Please design the floating platform for a gas analyser and an air pump inside an electronics box. It keeps their vibration out of the box.

Origin in plan as follows:
- Four rubber mounts, 15 mm across, with M4 threads on top, at x = -50 and 70, y = ±44.
- Analyser: 120 × 70 mm, 650 g, centred at x = 22, y = 0. M3 threads in its base at 50 mm either way in x and 25 mm in y from its centre.
- Pump: 38 × 60 mm, 120 g, centred at x = -64, y = 0. M3 threads at y = ±20.

The room runs from x = -100 to 98 and from y = -60 to 68. Analyser and pump are screwed on from below before the platform goes in; the mounts' screws are then reached from above. Non-magnetic. 600 a year.

A flat plate does this job, so it is laser-cut and tumbled, with no bends. I make it 186 × 104 mm with 5 mm corners, which supports both units fully and stays clear of the room's edges.

The mounts' screws must be reached with the analyser in place. Its edge is at y = 35 and an 8 mm screw head at y = 44 starts at 40, so there are 5 mm between them. The plate runs on 8 mm past those holes' centres. Clearance holes are 4.5 mm for the mounts and 3.4 mm for the units.

I choose 2 mm brass over aluminium for its weight: 38.7 cm³ × 8.5 = 0.33 kg, against 0.10 kg. On the same rubber a heavier platform shakes less. Most of the pump hangs outside the mounts, but the two units' common centre lies at x = 8.6, close to the mounts' middle at 10, so the rubbers share the load nearly evenly.

CAD program (FreeCAD, mm):

```python
"""Subplate. Carries the gas bench and the cuff pump on four rubber mounts."""

import FreeCAD as App
import Part
from FreeCAD import Vector

CLEAR = {2: 2.4, 2.5: 2.9, 3: 3.4, 4: 4.5, 5: 5.5, 6: 6.6, 8: 9}  # ISO 273 clearance holes
SUBPLATE_SIZE = (186, 104)
SUBPLATE_T = 2
BUFFERS = [(x, y) for x in (-50, 70) for y in (-44, 44)]
BENCH_X = 22
BENCH_SCREWS = [(a * 50, b * 25) for a in (-1, 1) for b in (-1, 1)]
PUMP_X = -64
PUMP_SCREWS = [(0, -20), (0, 20)]


def discs(d, places):
    return [Part.makeCylinder(d / 2, SUBPLATE_T, Vector(x, y, 0)) for x, y in places]


def shifted(places, x, y=0):
    return [(x + a, y + b) for a, b in places]


w, d = SUBPLATE_SIZE
plate = Part.makeBox(w, d, SUBPLATE_T, Vector(-w / 2, -d / 2, 0))
corners = [e for e in plate.Edges if e.BoundBox.ZLength > SUBPLATE_T / 2]
plate = plate.makeFillet(5, corners)
plate = plate.cut(discs(CLEAR[4], BUFFERS))
plate = plate.cut(discs(CLEAR[3], shifted(BENCH_SCREWS, BENCH_X) + shifted(PUMP_SCREWS, PUMP_X)))

result = plate
Part.show(result)
```
